This is the back half of a cover round a robot's left upper arm. The arm hangs from a roll axis that runs front to back; places are (outward, up) in mm from it, and depths count backward from the middle of the arm.

- Front half: meets this one at depth 0.
- Arm bone: a flat flange from depth 10.5 to 12.5. Screws, 2.2 × 9.5 with 4.2 mm heads, pass it at (3.5, −27) and (3.5, −43) into the front half and need 5 mm or more of grip there. The bone's web stands 12.5 to 14.5 outward, at heights −58 to −32.
- Shoulder servo: nose of 13 mm radius about the axis.
- Cap on the shoulder axis: 20 mm across, from depth 12.5 to 16.5; its end stands in a round opening of the hood.
- Elbow servo: axis 86 below, 20 mm wide, body reaching 25 above its axis. The forearm's round ends there have a 10.5 mm radius.
- Shoulder hood: leaves a depth of 16 up to 13 mm from the axis, widening to 18.3 at 35 mm.
- Two flat leads, 4.5 × 1.5, pass through the back of the cover at (−7, −35) and (−8, −51), with plugs already fitted.

The cover bears only knocks. 100 a year.

The leads already have plugs, so a closed hole would have to be as big as a plug. I cut two slits, 2.5 mm high, that run out to the parting; the lead is laid in before the halves close.

The shell is powder-printed PA12, painted. It needs no tool, and it can follow servo, bone and hood closely. Its skin is 1.2 mm, thickened to 1.8 mm near the parting, where a rebate takes the front half's tongue.

Two short sleeves, 7.2 mm across, stand on the bone's flange. Each screw head holds 1.8 mm of sleeve, then passes 2 mm of bone, so 5.7 mm of the screw is left for the front half. The heads sit below the surface in 4.8 mm bores.

Round the elbow servo the hem is solid, cut out with 0.3 mm of play at its sides. A round cut of 11.5 mm radius lets the forearm turn 1 mm clear.

The part in CadQuery (millimetres):

```python
"""Left upper arm rear."""

import cadquery as cq

UPPER_ARM = 86
CASE_T = 20  # along the shaft
SPAN = 21  # over horn and idler
ARM_W, ARM_NOSE, ARM_TAIL = 20, 13, 25
SHEET = 2
CHEEK_R = 10.5
FORK_PLAY = 0.04
FORK = SPAN + FORK_PLAY
YOKE_W = FORK + 2 * SHEET
TAPPING_CLEAR, TAPPING_HEAD = 2.5, 4.8
UPPER_ARM_POSTS = [(3.5, -27), (3.5, -43)]
LEAD_SLIT = 2.5
LEAD_NOTCH = 5.5
UPPER_ARM_LEADS = [(-7, -35), (-8, -51)]
SHOULDER_CAP = (23.5, 9, 1.5)  # the cap in front, wider than the one behind; both halves are cut for it
WALL = 1.8
THIN_SKIN = 1.2
LIP, LIP_PLAY = 1.5, 0.2  # tongue between two halves
PLAY = 0.3
SLEEVE_D = 7.2


def front_and_back(corners):
    return corners + [(x, -y, z) for x, y, z in corners if y]


UPPER_ARM_SKIN = front_and_back([(-7.7, -14.4, -8), (14, -14.4, -8), (14.4, -15.6, -18), (-10, -15.8, -19.6), (-13.7, -9, -20.5), (-18.8, -11.5, -46),
                                 (1, -18.7, -48), (20, -12.5, -46.4)]) + [
    (-12, -14.6, -68), (12, -14.6, -68), (-10.2, -11.8, -71), (10.2, -11.8, -71),
    (-14.4, -7.5, -75.5), (14, -7.5, -75.5), (-11, 15, -76.5), (11, 15, -76.5), (-14.2, 10, -77), (14, 10, -77)]
UPPER_ARM_TONGUE = (-62, -24)
UPPER_ARM_RELIEF = [(11.5, -7.5), (16.5, -10.5), (16.5, -7.5)]  # with the arm rolled in, its shells draw off under the hood
ELBOW_Y, ELBOW_Z = (FORK - ARM_W) / 2, -UPPER_ARM


def block(x, y, z):
    """A box between two values each of x, y and z."""
    return cq.Workplane().box(x[1] - x[0], y[1] - y[0], z[1] - z[0], centered=False).translate((x[0], y[0], z[0]))


def rods(d, points, y0, y1):
    """Round bars along y, through points (x, z)."""
    return cq.Workplane("XZ", origin=(0, y0, 0)).pushPoints(points).circle(d / 2).extrude(y0 - y1)


def facets(corners):
    """A point and the outward normal of each facet of the convex body between corners."""
    points = [cq.Vector(*corner) for corner in corners]
    found = {}
    for i, a in enumerate(points):
        for j in range(i + 1, len(points)):
            for k in range(j + 1, len(points)):
                normal = (points[j] - a).cross(points[k] - a)
                if normal.Length < 1e-6:
                    continue
                normal = normal.normalized()
                heights = [(p - a).dot(normal) for p in points]
                if max(heights) > 1e-6:
                    if min(heights) < -1e-6:
                        continue
                    normal = normal * -1
                found[tuple(n for n, h in enumerate(heights) if abs(h) < 1e-6)] = (a, normal)
    return list(found.values())


UPPER_ARM_FACETS = facets(UPPER_ARM_SKIN)


def faceted(wall=0):
    """The convex body of the upper arm; with wall, the room inside it."""
    body = cq.Workplane().box(200, 200, 200)
    for point, normal in UPPER_ARM_FACETS:
        plane = cq.Plane(origin=point - normal * wall, normal=normal)
        body = body.cut(cq.Workplane(plane).rect(600, 600).extrude(300))
    return body


# the rear half of the skin, and the room in it: thin, but with its full thickness beside the parting
skin = faceted().intersect(block((-99, 99), (0, 99), (-500, 500)))
room = faceted(THIN_SKIN).cut(block((-99, 99), (-3, 4), (-500, 500))).union(faceted(WALL))

# rebate for the tongue of the front half
rebate = (
    cq.Workplane("XZ")
    .add(skin.faces("<Y").wires())
    .toPending()
    .offset2D(-WALL / 2 + LIP_PLAY / 2, "intersection")
    .extrude(-(LIP + PLAY))
    .intersect(block((-99, 99), (-99, 99), (UPPER_ARM_TONGUE[0] - PLAY, UPPER_ARM_TONGUE[1] + PLAY)))
)
part = skin.cut(room).cut(rebate)

# Tapping screws from behind clamp the bone's flange between the posts of the two halves.
post = FORK / 2 + SHEET
head = post + WALL
part = (
    part.union(rods(SLEEVE_D, UPPER_ARM_POSTS, post, 40).intersect(skin))
    .cut(rods(TAPPING_CLEAR, UPPER_ARM_POSTS, post, 40))
    .cut(rods(TAPPING_HEAD, UPPER_ARM_POSTS, head, 40))
)

# solid end at the elbow
part = part.union(block((-20, 20), (0, 20), (ELBOW_Z, ELBOW_Z + 14)).intersect(skin))

# room for the shoulder
yoke = YOKE_W / 2 + PLAY
part = (
    part.cut(rods(SHOULDER_CAP[0] + 1.2, [(0, 0)], -30, 30))
    .cut(rods(2 * ARM_NOSE + 2, [(0, 0)], -yoke, yoke))
    .cut(block((-20, CHEEK_R + 0.5), (-yoke, yoke), (-ARM_NOSE - 0.4, 0)))
    .cut(cq.Workplane("XZ").polyline(UPPER_ARM_RELIEF).close().extrude(30, both=True))
)

# room for the elbow's servo, with the web on its back, and for the cheeks
servo = block(
    (-CASE_T / 2 - PLAY, CASE_T / 2 + PLAY),
    (-ARM_W / 2 - PLAY, ARM_W / 2 + SHEET + PLAY),
    (0, ARM_TAIL + 1),
).translate((0, ELBOW_Y, ELBOW_Z))
drum = cq.Workplane("YZ", origin=(0, ELBOW_Y, ELBOW_Z)).circle(CHEEK_R + 1).extrude(30, both=True)
part = part.cut(servo).cut(drum)

# slits for the leads
for x, z in UPPER_ARM_LEADS:
    part = part.cut(block((-30, x + LEAD_NOTCH / 2), (0, 30), (z - LEAD_SLIT / 2, z + LEAD_SLIT / 2)))

result = part
```
